Heart of a 96-channel pipetting head: the block in which 96 pistons move air above screwed-in nozzles. Zero is the centre of its underside.

- Channels: 12 x 8 at 9 mm pitch, each airtight.
- Pistons: 4 mm, from above. Their lower ends travel between z = 8 and 48 mm. Each slides through a fixed O-ring, 4 x 1.5 mm, held down by a flat plate.
- Nozzles: thread M5 x 0.5 up to z = 7. A 4 mm neck, 2 mm high, carries the same size of O-ring.
- Guide posts: two, 7.97 mm, at x = ±61, standing on the block.
- Push rods: four, 5.9 mm, at x = ±61, y = ±28, passing through. Each has an 8 mm return spring round its upper part.
- Arms: inner faces at x = ±71. The head must return to its place after removal.
- Load: 1,900 N upward, spread over the nozzles.
- 300 a year.

The block is milled from one piece of aluminium 6061, 142 x 90 x 53 mm, and anodised. One piece keeps all 96 channels at their pitch and leaves no joints between them.

The height follows from the pistons. Their ends rise to 48 mm, and 5 mm more holds the ring's gland with 3.4 mm of piston still below it. The chambers are 4.5 mm, so a piston touches only its ring.

The glands are 6.6 mm wide and 1.6 mm deep, which squeezes the cord from 1.5 to 1.3 mm, or 13%. The nozzle seats are 6.5 mm and squeeze 17%, since nothing slides there. Both have a 0.4 mm chamfer to lead the ring in, and 1.6 mm of metal remains between the upper mouths.

The load hardly matters. Counting only the 30.8 mm between those mouths, 950 x 44 / (30.8 x 53² / 6) gives 3 MPa.

The posts are pressed in. Spring pockets are 25 mm deep. Each side has four M5 threads and two dowels.

The part in FreeCAD (millimetres):

```python
"""Cylinder block."""

import FreeCAD as App
import Part
from FreeCAD import Vector


def grid(us, vs):
    return [(u, v) for u in us for v in vs]


def pair(a, middle=0):
    return middle - a, middle + a


def row(count, pitch, middle=0):
    return [middle + (k - (count - 1) / 2) * pitch for k in range(count)]


def shifted(points, du, dv):
    return [(u + du, v + dv) for u, v in points]


WELLS = [(x, y) for y in row(8, -9) for x in row(12, 9)]  # ANSI/SLAS 4, 96 wells from A1 to H12
PITCH = {3: 0.5, 4: 0.7, 5: 0.8, 6: 1}
PRESS, PIN_FIT = 0.03, 0.02  # a dowel's hole is PIN_FIT under its size where it is pressed, and as much over where it slips
DOWEL_D = 6
DOWEL_IN = 9
ARM_X = 75
ARM_T = 8
BRIDGE_W = 2 * ARM_X - ARM_T
SHROUD_Z = 261
EJECTOR_T = 10
BLOCK_W, BLOCK_H, BLOCK_Z, CHAMBER_D = 90, 53, SHROUD_Z + EJECTOR_T, 4.5
BLOCK_SCREWS = grid(pair(14), pair(16, BLOCK_Z + BLOCK_H / 2))
BLOCK_DOWELS = grid(pair(38), [BLOCK_Z + 15])
SEAT_D = 6.5
SEAT_H = 2
SEAT_LEAD = 0.4
GLAND_D, GLAND_H = 6.6, 1.6  # the pistons' are squeezed 13% and so 1.68 wide: the seal plate holds them without end play
NOZZLE_THREAD = 5
NOZZLE_IN = 7
PLATE_SCREWS = grid(row(4, 36), pair(40))
POSTS = grid(pair(61), [0])
POST_D = 8
POST_PLAY = 0.03
POST_IN = 18
POST_SEAT = POST_D - POST_PLAY - PRESS
RODS = grid(pair(61), pair(28))
ROD_D = 6
SPRING_ROOM = 9.5
SPRING_SEAT = 25


def on(way, level, points):
    """Places on a face that looks along way, at that level; points hold the two other coordinates.

    Each place is a point and the direction into the part."""
    k = "XYZ".index(way[1])
    inward = Vector(*[-float(way[0] + "1") * (n == k) for n in range(3)])
    return [(Vector(*p[:k], level, *p[k:]), inward) for p in points]


def on_sides(x, points):
    return on("-X", -x, points) + on("+X", x, points)


def drill(part, places, d, depth):
    return part.cut([Part.makeCylinder(d / 2, depth, point, inward) for point, inward in places])


def tap(part, places, m, depth):
    part = drill(part, places, m, depth)
    return drill(part, places, m - PITCH[m], depth + 3 * PITCH[m])


def pin_seat(part, places, d, depth):
    """A pin is pressed in so deep."""
    return drill(part, places, d - PIN_FIT, depth + 1)


def ring_seat(part, places, d, depth):
    part = drill(part, places, d, depth)
    r = d / 2 + SEAT_LEAD
    return part.cut([Part.makeCone(r, 0, r, point, inward) for point, inward in places])


block = Part.makeBox(BRIDGE_W, BLOCK_W, BLOCK_H, Vector(-BRIDGE_W / 2, -BLOCK_W / 2, 0))
block = drill(block, on("+Z", BLOCK_H, WELLS), CHAMBER_D, BLOCK_H)
block = ring_seat(block, on("+Z", BLOCK_H, WELLS), GLAND_D, GLAND_H)
block = ring_seat(block, on("-Z", 0, WELLS), SEAT_D, SEAT_H)
block = drill(block, on("-Z", 0, WELLS), NOZZLE_THREAD, NOZZLE_IN + 1)
block = drill(block, on("+Z", BLOCK_H, RODS), ROD_D, BLOCK_H)
block = drill(block, on("+Z", BLOCK_H, RODS), SPRING_ROOM, SPRING_SEAT)
block = drill(block, on("+Z", BLOCK_H, POSTS), POST_SEAT, POST_IN + 1)
block = tap(block, on("+Z", BLOCK_H, PLATE_SCREWS), 3, 8)
block = tap(block, on_sides(BRIDGE_W / 2, shifted(BLOCK_SCREWS, 0, -BLOCK_Z)), 5, 9.5)
block = pin_seat(block, on_sides(BRIDGE_W / 2, shifted(BLOCK_DOWELS, 0, -BLOCK_Z)), DOWEL_D, DOWEL_IN)

result = block
Part.show(result)
```
